- Two roller chains pull a sliding bed in and out. This piece, flat against the bed's underside, passes their pull to the bed.
- Datum: the bed's centre line, and the line across it through the middle of the chain clamps.
- Bed: two M8 threads on each side, 325 mm from centre, 18 mm ahead and behind.
- Chain clamps under the piece: each has two M6 screws from below, 248 mm from centre, 16 mm ahead and behind. The chains lie 265 mm from centre and 16 mm below the piece.
- A cable chain's end: two M3 screws from below, 124 and 136 mm left of centre, 10 mm ahead.
- Pull: 4 kN in all at peak, in the worst case on one chain.
- Room: 350 mm each side of centre; nothing may hang below at the bed's screws.
- Mud and spray. 20 a year.

Clamps and bed screws lie 60 to 77 mm apart, and the cable chain needs a fixing between them. One flat bar across the bed serves all three and ties the two chains together. It is laser-cut from 6 mm S235, then drilled, tapped and zinc-plated.

The width of 64 mm gives it strength in the direction of pull. If one chain takes all 4 kN, the nearer bed screws carry 3.6 kN. At the clamp's screws, 77 mm away, that is 280 N·m; less their holes the modulus is 3,510 mm³, which gives 80 MPa. The chain also pulls 19 mm below the middle of the bar's thickness, which twists this end with 69 N·m: 95 MPa in shear, and together with the bending about 185 MPa, against a yield of 235 MPa. At 672 mm long the bar ends 11 mm beyond the bed screws, just outside their countersinks, which bring the heads flush underneath. The four M6 and two M3 threads are cut straight into the 6 mm plate, so no nuts are needed against the bed.

CAD program (OpenSCAD, mm):

```openscad
// Drive bar. x to the right from the bed's centre line, y to the rear with the clamps' line at DOG_Y, z up from the bar's underside.

$fn = 96;
eps = 0.01;

CLEAR_8 = 9;  // clearance hole
CHAIN_08B_PITCH = 12.7;  // ISO 606
SHAFT_Y = 1800;
SLIDE_CHAIN_X = 265;
LOOP_X = -130;
GUARD_X = 335;
GUARD_SCREW_X = 325;

// drive bar
DOG_Y = SHAFT_Y - 22.25 * CHAIN_08B_PITCH;
DOG_T = 6;
DOG_BOLTS = 18;
DRAG_END = 10;  // from a cable chain's end to its screws

function about(middle, half) = [middle - half, middle + half];

function grid(us, vs) = [for (u = us, v = vs) [u, v]];

module block(xs, ys, zs, radius) {
    translate([xs[0] + radius, ys[0] + radius, zs[0]])
        linear_extrude(zs[1] - zs[0])
            offset(r = radius)
                square([xs[1] - xs[0] - 2 * radius, ys[1] - ys[0] - 2 * radius]);
}

module holes(diameter, spots) {
    for (p = spots)
        translate([p[0], p[1], -eps])
            cylinder(d = diameter, h = DOG_T + 2 * eps);
}

// 90 degree countersinks, open at the underside
module countersinks(diameter, clear, spots) {
    head = 1.12 * diameter;
    holes(clear, spots);
    for (p = spots)
        translate([p[0], p[1], -eps])
            cylinder(r1 = head + eps, r2 = clear / 2, h = head - clear / 2 + eps);
}

difference() {
    block(about(0, GUARD_X + 1), about(DOG_Y, 32), [0, DOG_T], 8);
    countersinks(8, CLEAR_8, grid(about(0, GUARD_SCREW_X), about(DOG_Y, DOG_BOLTS)));
    holes(3, grid(about(LOOP_X, 6), [DOG_Y - DRAG_END]));
    holes(6, grid(about(0, SLIDE_CHAIN_X - 17), about(DOG_Y, 16)));
}
```
